A rover's deck has a removable middle strip and a fixed cover at each side. Design the fixed cover so that one part serves left and right.

- Frame length 706 mm. From the frame's outer edge to the middle strip's edge: 145 mm.
- M4 screws from above. Distances are from the outer edge; positions along the length are from its middle.
- At 12 and 62 mm: every 80 mm from -320 to 320.
- At 125 mm: ±108 and ±320.
- At 113 mm, into rails that back the seam: ±84, ±132, ±200 and ±300.
- Up to 40 N may rest on the deck.
- Abrasive dust, wiped off by hand; edges must not cut. Low mass.
- 12 a year.

With a screw at least every 80 mm along the outer rows, the frame does the stiffening and the cover can stay flat. I use 1.5 mm aluminium 5052-H32, laser-cut. It weighs about 144.5 × 706 × 1.5 mm × 2.68 g/cm³ = 410 g; 2 mm sheet would add some 135 g a side for a load of only 40 N.

The width is 144.5 mm, which leaves a 0.5 mm seam to the middle strip.

All 30 holes are 4.5 mm, so M4 screws find their nuts despite the frame's bending tolerance. The pattern is symmetrical about mid-length. Turned end for end, the same plate fits the other side.

Corners have a 2 mm radius, and both faces are chamfered 0.3 mm all round for the hands that wipe it. Clear anodising resists the dust.

The part in build123d (millimetres):

```python
"""Top plate. The origin is the middle of its underside; the outer edge lies at x = 72.25.
SCREW_ROWS, EDGE_SCREW_X and RAIL_SCREW_X count from the frame's middle, 228 in from that edge."""

import math
from build123d import *

CLEAR = {3: 3.4, 4: 4.5, 5: 5.5}  # clearance holes
BOX_W = 456
BOX_L = 706
SKIN = 1.5
SCREW_ROWS = (166, 216)
SCREW_PITCH = 80
END_ROW = 4 * SCREW_PITCH
TOP_ROW = [k * SCREW_PITCH for k in range(-4, 5)]
EDGE_SCREW_X = 103
CROSS_ROW = 108
HATCH_W, SEAM, PANEL_CORNER = 166, 0.5, 2
EDGE_BREAK = 0.3  # on the box's cut edges that a hand meets
CROSS_Y = 120
CROSS_FLANGE = 24
RAIL_SCREW_X = 115
RAIL_ROW = (16, 84)
BAY = 2 * (CROSS_Y - CROSS_FLANGE)  # three like openings lie between the flanges of end walls and cross members
BAYS = [k * (BAY + CROSS_FLANGE) for k in (-1, 0, 1)]


def circles(plane, holes):
    """A sketch of holes (x, y, diameter)."""
    with BuildSketch(plane) as sketch:
        for x, y, d in holes:
            with Locations((x, y)):
                Circle(d / 2)
    return sketch.sketch


def both(values):
    return [s * v for s in (-1, 1) for v in values]


INNER_ROWS = both([CROSS_ROW, END_ROW])
TOP_SCREWS = [*((x, y) for x in SCREW_ROWS for y in TOP_ROW), *((EDGE_SCREW_X, y) for y in INNER_ROWS)]  # of one top plate
RAIL_SCREWS = [[bay + y for y in both(RAIL_ROW[1:]) + ([-math.copysign(RAIL_ROW[0], bay)] if bay else [])] for bay in BAYS]
TOP_W = (BOX_W - HATCH_W) / 2 - SEAM
TOP_X = (BOX_W - TOP_W) / 2
TOP_HOLES = [(x - TOP_X, y, CLEAR[4]) for x, y in [*TOP_SCREWS, *((RAIL_SCREW_X, y) for row in RAIL_SCREWS for y in row)]]
width = TOP_W
holes = TOP_HOLES
t = SKIN

with BuildPart() as sheet:
    with BuildSketch():
        RectangleRounded(width, BOX_L, PANEL_CORNER)
    extrude(amount=t)
    chamfer(edges().filter_by(Plane.XY), EDGE_BREAK)
    extrude(circles(Plane.XY, holes), t, mode=Mode.SUBTRACT)

result = sheet.part
```
